Belly of a 15 g toy quadcopter; 200,000 a year. Datum: centre of the joint plane, x forward, z down.

- Above: a 0.8 mm circuit board, then the upper shell. Match their outline: body radius 14.3, flanks hollowed to 10.7, arms 7.5 wide, round pods of radius 4.75 at the motors.
- Motors: four, 6 mm diameter, on a 31.8 mm square, ending at z = 6.5. Back them. Two 0.5 mm leads each run inward.
- At each arm tip, catch a lug 3 wide and 0.9 thick on the board's 4.4 mm tongue; both end 5.7 mm from the motor axis.
- Screws 1.2 x 4, heads 2.3, on a 21 mm square, needing 2.4 mm beyond the board.
- Cell 16 x 18 x 7, central, underside at z = 9.5.
- Camera: axis through x = 13.9, z = 1.5, 3° down; collar 4.8, holder 5.2 square, its front 3.5 mm behind that point; fitted first.
- Switch 6.7 wide, 1.4 deep, on the right flank.
- Lands on it; falls 1 m.
- Moulds fill 0.8 mm; avoid side actions.

Cell, motors and camera go in from the joint side and the screws from below, so one straight-pull mould can make this shell in ABS, with walls of about 1 mm.

- The cell gets a box 10.5 mm deep with a 1 mm floor at z = 9.5. At the floor it leaves 0.3 to 0.4 mm a side. Vents in floor and edges let air in.
- The camera seat is a pocket and fork open toward the joint, so no slide is needed.
- Under each motor a 1 mm disc sits at z = 6.8, 0.3 mm clear of the motor's end. Two posts carry it and run on to z = 11.2, 0.7 mm past the belly, as feet. A bay on the pod's inner side passes the leads.
- At each tip a loop with a 4.7 mm window passes the tongue and hooks the lug by 0.3 mm. A slit behind its legs lets them bend.
- Screw heads seat 0.8 mm below the joint: 4 - 0.8 - 0.8 leaves 2.4 mm of screw beyond the board. Ribs tie each screw boss to both arm walls.

The part in build123d (millimetres):

```python
"""Lower shell."""

import math
from functools import cache
from build123d import *

MOTOR_AT = 45 / 2
SCREW_AT = 21 / math.sqrt(2)  # screws on a 21 mm square
BOARD = 0.8  # thickness of the circuit board
WALL = 1  # ABS fills little less here
DRAFT = 1
PLAY = 0.2  # a side, between moulded and routed faces
BODY_R = 14.3
WAIST = 10.7  # from the middle to the hollow of a flank
FLANK_R = 13
EGG_AT, EGG_LONG, EGG_WIDE = 16.8, 6.2, 3.75  # centre and half axes of an arm
EGG_SUNK = 0.2
POD_R = 4.75
TIP_R, TIP_WIDE = 5.7, 4.4  # tongue of the flight board beyond each motor
BELLY_DOME = (5, 5.2, 3, 0)
BELLY_FLANK = (5, 3.6, 4, 32)
BELLY_EGG = 4.5
BOX_X, BOX_Y, BOX_DEEP = 19.4, 21.1, 10.5
BOX_CORNER, BOX_EDGE, BOX_WALL = 1.9, 1.2, 0.9  # its side walls thicken toward the floor
BOX_SCOOP = 2.6  # lean at which the side flanks run on up the box
SHUT_OFF = 2.2  # draft where steel meets steel
VENT, VENT_R, VENT_PITCH = 3.7, 1.2, 6.2
EDGE_VENT, EDGE_VENT_R, EDGE_VENT_PITCH = 2.7, 0.6, 7
EDGE_VENT_FROM, EDGE_VENT_SILL = 7.45, 7.7
GATE_WELL, GATE_WELL_DEEP, GATE_PIP = 1.9, 0.2, 1
CAGE_RIM, CAGE_RIM_R, CAGE_BULGE = 5.4, 3.7, 0.25
CAGE_BORE_R = 3.04
DISC_R, DISC_AT, DISC = 2.6, 6.8, 1
RIB_WIDE, RIB_HIGH = 1.1, 0.55
FOOT = 11.2
POST_ROOT = (4, 3.36, 1.3, 62)  # height, radius, thickness, arc
POST_NECK = (FOOT - 1, 3.3, 0.95, 36)
CHANNEL_R, CHANNEL_WIDE, CHANNEL_CORNER, CHANNEL_WALL = 4.8, 4.5, 1.5, 0.85  # way for the motor leads
LOOP_R, LOOP_TIP_R, LOOP_WIDE, LOOP_HIGH, LOOP_ROOT = 6.35, 6.3, 6.8, 3.2, 4  # as thick as ABS needs to fill it
LEG_R, SLIT_R, SLIT_DEEP, SLIT_END = 5.35, 4.3, 1.9, 0.4
WINDOW_R, WINDOW_WIDE = 4.2, TIP_WIDE + 0.3
LUG = 0.9
CATCH = 0.3
MOUTH_R = 5.85
WINDOW_HIGH = BOARD + LUG + PLAY
SCREW_WELL, SCREW_SEAT, SCREW_HOLE = 2.6, 0.8, 1.4
NOSE_X, NOSE_WIDE, NOSE_DEEP = 11.45, 7.7, 5.25
BARREL_LONG = 2.2
BARREL_X = 13.9
LENS_DOWN, LENS_TILT = 1.5, 3
LENS = Location((BARREL_X, 0, LENS_DOWN), (0, -LENS_TILT, 0))
SWITCH_NOTCH = (7.1, 1.6)
POD_BLEND, CHANNEL_BLEND, WELL_BLEND = 0.5, 0.4, 0.3
LENS_LONG = 3.5
COLLAR_D = 4.8
HOLDER = 5.2
UP = (Align.CENTER, Align.CENTER, Align.MIN)
OUT = (Align.MIN, Align.CENTER)


def tan(degrees):
    return math.tan(math.radians(degrees))


def arms(radius=0):
    return PolarLocations(radius, 4, start_angle=45)


def shoulder(rim, wall, inset, run):
    """Foot, corner and end of a wall that leans in from the rim and turns over at its shoulder."""
    lean, height, _, slope = wall
    foot = rim - inset / math.cos(math.radians(lean))
    corner = rim - height * tan(lean)
    top = (height - inset / math.cos(math.radians(slope)) + (corner - foot) * tan(slope)) / (1 - tan(lean) * tan(slope))
    r = foot - top * tan(lean)
    run = min(run, r)
    return (foot + 2 * tan(lean), -2), (r, top), (r - run, top + run * tan(slope))


@cache
def hull(dome, flank, egg, inset):
    """Round body with four hollow flanks and four egg-shaped arms; it runs on under the rim."""
    with BuildPart() as arm:
        Sphere(1, rotation=(0, 90, 0))
        scale(by=(EGG_LONG - inset, EGG_WIDE - inset, egg - inset))
    with BuildPart() as scoop:
        with BuildSketch(Plane.XZ) as section:
            foot, corner, end = ((WAIST + FLANK_R - r, z) for r, z in shoulder(WAIST, flank, inset, 6))
            Polygon((0, foot[1]), foot, corner, end, (0, end[1]), align=None)
            fillet(section.vertices().sort_by_distance((*corner, 0))[0], flank[2] - inset)
        revolve(axis=Axis.Z)
    with BuildPart() as body:
        with BuildSketch(Plane.XZ) as section:
            foot, corner, end = shoulder(BODY_R, dome, inset, BODY_R)
            with BuildLine():
                Polyline(end, (0, foot[1]), foot, corner)
                if dome[3]:
                    TangentArc(end, corner, tangent=(1, 0))
                else:
                    Line(end, corner)
            make_face()
            fillet(section.vertices().sort_by_distance((*corner, 0))[0], dome[2] - inset)
        revolve(axis=Axis.Z)
        with PolarLocations(WAIST + FLANK_R, 4):
            add(scoop.part, mode=Mode.SUBTRACT)
        with Locations((0, 0, -EGG_SUNK)), arms(EGG_AT):
            add(arm.part)
    return body.part


@cache
def cell_box():
    with BuildPart() as box:
        with BuildSketch():
            RectangleRounded(BOX_X, BOX_Y, BOX_CORNER)
        extrude(amount=BOX_DEEP, taper=DRAFT)
        fillet(box.edges().group_by(Axis.Z)[-1], BOX_EDGE)
        with PolarLocations(WAIST + FLANK_R, 2, start_angle=90):
            Cone(FLANK_R, FLANK_R + BOX_DEEP * tan(BOX_SCOOP), BOX_DEEP, align=UP, mode=Mode.SUBTRACT)
    return box.part


@cache
def cell_bay():
    with BuildPart() as bay:
        with BuildSketch():
            RectangleRounded(BOX_X - 2 * BOX_WALL, BOX_Y - 2 * BOX_WALL, BOX_CORNER - BOX_WALL / 2)
        extrude(amount=BOX_DEEP - WALL, taper=SHUT_OFF)
        fillet(bay.edges().group_by(Axis.Z)[-1], 0.4)
    return bay.part


@cache
def cage_bore():
    with BuildPart() as bore:
        Cone(CAGE_BORE_R + DISC_AT * tan(SHUT_OFF), CAGE_BORE_R, DISC_AT, align=UP, rotation=(0, 0, 180))
    return bore.part


@cache
def channel(inset):
    """Bay on a cage's inner side, up which the motor leads run."""
    with BuildPart() as bay:
        with BuildSketch():
            with Locations((-CHANNEL_R + 2, 0)):
                RectangleRounded(4 - 2 * inset, CHANNEL_WIDE + 0.1 - 2 * inset, CHANNEL_CORNER - inset)
        extrude(amount=CAGE_RIM)
        draft(bay.faces().filter_by(Plane.XY, reverse=True), Plane.XY, 0.6)
    return bay.part


@cache
def cage_flare(inset):
    with BuildPart() as flare:
        with BuildSketch(Plane.XZ):
            with BuildLine():
                rim, top = (POD_R - inset, 0), (CAGE_RIM_R - inset, CAGE_RIM)
                ThreePointArc(rim, ((rim[0] + top[0]) / 2 + CAGE_BULGE, CAGE_RIM / 2), top)
                Polyline(top, (0, CAGE_RIM), (0, 0), rim)
            make_face()
        revolve(axis=Axis.Z)
    return flare.part


@cache
def tip_window():
    """Opening in a loop: it passes the board's tongue, and its top catches the upper shell's lug."""
    with BuildPart() as window:
        with BuildSketch(Plane.XY.offset(-WINDOW_HIGH)):
            Rectangle(LOOP_R + 0.5, WINDOW_WIDE, align=OUT)
        extrude(amount=WINDOW_HIGH + CAGE_RIM, taper=-SHUT_OFF)
        with Locations((0, 0, -WINDOW_HIGH)):
            Cone(WINDOW_R + WINDOW_HIGH * tan(3), WINDOW_R - CAGE_RIM * tan(3), WINDOW_HIGH + CAGE_RIM, align=UP, rotation=(0, 0, 180), mode=Mode.SUBTRACT)
    return window.part


def strap(section, wide):
    """A section turned about the motor's axis, and cut to a width at the arm's tip."""
    with BuildPart() as part:
        revolve(section, axis=Axis.Z)
        with BuildSketch(Plane.YZ):
            half, lean = wide / 2, 4 * tan(DRAFT)
            Polygon((half, 0), (half - lean, 4), (lean - half, 4), (-half, 0), (lean - half, -4), (half - lean, -4), align=None)
        extrude(amount=LOOP_R + 1, mode=Mode.INTERSECT)
    return part.part


@cache
def leg_slit():
    with BuildSketch(Plane.XZ) as section:
        with BuildLine():
            inner, outer = (SLIT_R + 0.05, SLIT_DEEP), (SLIT_R + 0.05 + SLIT_END, SLIT_DEEP)
            Polyline(outer, inner, (SLIT_R, 0), (LEG_R, 0))
            RadiusArc((LEG_R, 0), outer, -4)
        make_face()
        fillet(section.vertices().group_by(Axis.Y)[-1], 0.15)
    return strap(section.sketch, LOOP_WIDE)


@cache
def cage():
    """What stands on a motor pod: two posts, the ribbed disc, and the loop that catches the upper shell."""
    neck, radius, thick, arc = POST_NECK
    turns = [math.radians(degrees) for degrees in (0, 25, 50, 75)]
    tip = [(neck + (FOOT - neck) * math.sin(t) / math.sin(turns[-1]), radius, thick * math.cos(t) ** 0.6, arc * math.cos(t) ** 0.7) for t in turns]
    with BuildPart() as post:
        for sections in ([POST_ROOT, POST_NECK], tip):
            for height, radius, thick, arc in sections:
                with BuildSketch(Plane.XY.offset(height)):
                    with BuildLine(mode=Mode.PRIVATE) as path:
                        CenterArc((0, 0), radius, 90 - arc / 2, arc)
                    SlotArc(path.wire(), thick)
            loft()
    with BuildPart() as disc:
        with BuildSketch(Plane.XY.offset(DISC_AT)):
            Circle(DISC_R)
        extrude(amount=DISC)
        fillet(disc.edges().group_by(Axis.Z)[-1], 0.25)
        with BuildSketch(Plane.XY.offset(DISC_AT)):  # webs to the posts
            Polygon((1.2, 3.25), (-1.2, 3.25), (-1.6, 1.7), (-1.6, -1.7), (-1.2, -3.25), (1.2, -3.25), (1.6, -1.7), (1.6, 1.7), align=None)
        extrude(amount=DISC)
        with BuildSketch(Plane.XZ.offset(-3.3)) as rib:
            with Locations((0, DISC_AT + DISC)):
                Trapezoid(RIB_WIDE, RIB_HIGH, 75, align=(Align.CENTER, Align.MIN))
            fillet(rib.vertices().group_by(Axis.Y)[-1], 0.25)
        extrude(amount=6.6)
    with BuildSketch(Plane.XZ) as loop:
        with BuildLine():
            root, mouth, catch = (POD_R - 1, LOOP_ROOT), (MOUTH_R, -LOOP_HIGH), (TIP_R - CATCH, -WINDOW_HIGH - 0.55)
            Polyline((LOOP_R, 0), (LOOP_TIP_R, -LOOP_HIGH), mouth, catch, (LEG_R, 0), (POD_R - 0.5, 0), root)
            ThreePointArc(root, (LOOP_R - 0.75, LOOP_ROOT / 2), (LOOP_R, 0))
        make_face()
    with BuildPart() as pod:
        with PolarLocations(0, 2):
            add(post.part)
        add([disc.part, strap(loop.sketch, LOOP_WIDE)])
    return pod.part


@cache
def cage_room():
    with BuildPart() as room:
        add(cage_flare(WALL))
        Box(POD_R, LOOP_WIDE - 1, 2 * CAGE_RIM + 1, align=(*OUT, Align.CENTER), mode=Mode.SUBTRACT)
        add([cage_bore(), channel(CHANNEL_WALL)])
    return room.part


@cache
def nose():
    """Square nose round the camera's seat."""
    with BuildPart() as part:
        with BuildSketch():
            with Locations((NOSE_X, 0)):
                Rectangle(4, NOSE_WIDE, align=(Align.MAX, Align.CENTER))
        extrude(amount=NOSE_DEEP, taper=SHUT_OFF)
        fillet(part.edges().group_by(Axis.Z)[-1].filter_by(Axis.X), 1.7)
        fillet(part.faces().sort_by(Axis.X)[-1].edges().filter_by(lambda e: e.center().Z > 0.1), 0.5)
    return part.part


@cache
def camera_seat():
    """Pocket for the camera's holder and fork for its collar, open toward the flight board"""
    with BuildPart() as seat:
        with BuildSketch(Plane.YZ.offset(0.1 - LENS_LONG)) as section:
            half = HOLDER / 2 + 0.15
            Polygon((half, half), (-half, half), (-half - 0.1, -0.8), (-half - 0.6, -3), (half + 0.6, -3), (half + 0.1, -0.8), align=None)
            fillet(section.vertices().group_by(Axis.Y)[-1], 0.5)
        extrude(amount=-3.5)
        with BuildSketch(Plane.YZ.offset(0.1 - LENS_LONG)):
            with BuildLine():
                half = COLLAR_D / 2 + PLAY
                Polyline((half, 0.2), (half + 0.2, -3), (-half - 0.2, -3), (-half, 0.2))
                ThreePointArc((-half, 0.2), (0, half), (half, 0.2))
            make_face()
        extrude(amount=LENS_LONG - BARREL_LONG + 0.3)
    return seat.part.moved(LENS)


@cache
def edge_vents():
    with BuildPart() as vents:
        with BuildSketch(Plane.XY.offset(EDGE_VENT_SILL)):
            with PolarLocations(EDGE_VENT_FROM, 4), GridLocations(0, EDGE_VENT_PITCH, 1, 2):
                RectangleRounded(5, EDGE_VENT, EDGE_VENT_R, align=OUT)
        extrude(amount=BOX_DEEP - EDGE_VENT_SILL + 1)
    return vents.part


@cache
def screw_well():
    with BuildPart() as well:
        Cylinder(SCREW_HOLE / 2, SCREW_SEAT, align=UP)
        with Locations((0, 0, SCREW_SEAT)):
            Cone(SCREW_WELL / 2 - 0.04, SCREW_WELL / 2 + 0.02, BELLY_EGG, align=UP)
    return well.part


@cache
def switch_notch():
    with BuildPart() as notch:
        with Locations((0, WAIST, 0)):
            Box(SWITCH_NOTCH[0], 3.4, SWITCH_NOTCH[1], align=UP)
    return notch.part


@cache
def make_lower_shell():
    with BuildPart() as room:
        add([hull(BELLY_DOME, BELLY_FLANK, BELLY_EGG, WALL), cell_bay()])
        with arms(MOTOR_AT):
            add(cage_room())
        with arms(SCREW_AT):  # screw bosses, each tied to both walls of its arm
            Cone(SCREW_WELL / 2 + 0.7, SCREW_WELL / 2 + 0.8, BELLY_EGG, align=UP, mode=Mode.SUBTRACT)
            Box(WALL, 2 * EGG_WIDE, BELLY_EGG, align=UP, mode=Mode.SUBTRACT)
    with BuildPart() as shell:
        add(hull(BELLY_DOME, BELLY_FLANK, BELLY_EGG, 0))
        split(bisect_by=Plane.XY)
        for feature, blend in ((cage_flare(0), POD_BLEND), (channel(0), CHANNEL_BLEND)):
            with arms(MOTOR_AT):
                add(feature)
            fillet(shell.edges(Select.NEW).filter_by_position(Axis.Z, 0.05, CAGE_RIM - 0.1), blend)
        with arms(SCREW_AT):
            add(screw_well(), mode=Mode.SUBTRACT)
        fillet(shell.edges(Select.NEW).filter_by_position(Axis.Z, 2 * SCREW_SEAT, BELLY_DOME[1]), WELL_BLEND)
        add([cell_box(), nose()])
        with arms(MOTOR_AT):
            add(cage())
            add([tip_window(), leg_slit()], mode=Mode.SUBTRACT)
        add([room.part, camera_seat(), edge_vents(), switch_notch()], mode=Mode.SUBTRACT)
        with BuildSketch(Plane.XY.offset(BOX_DEEP)):
            with GridLocations(VENT_PITCH, VENT_PITCH, 2, 2):
                RectangleRounded(VENT, VENT, VENT_R)
        extrude(amount=-WALL, mode=Mode.SUBTRACT)
        with BuildSketch(Plane.XY.offset(BOX_DEEP)):  # sunk ring round the gate
            Circle(GATE_WELL / 2)
            Circle(GATE_PIP / 2, mode=Mode.SUBTRACT)
        extrude(amount=-GATE_WELL_DEEP, mode=Mode.SUBTRACT)
    return shell.part


result = make_lower_shell()
```
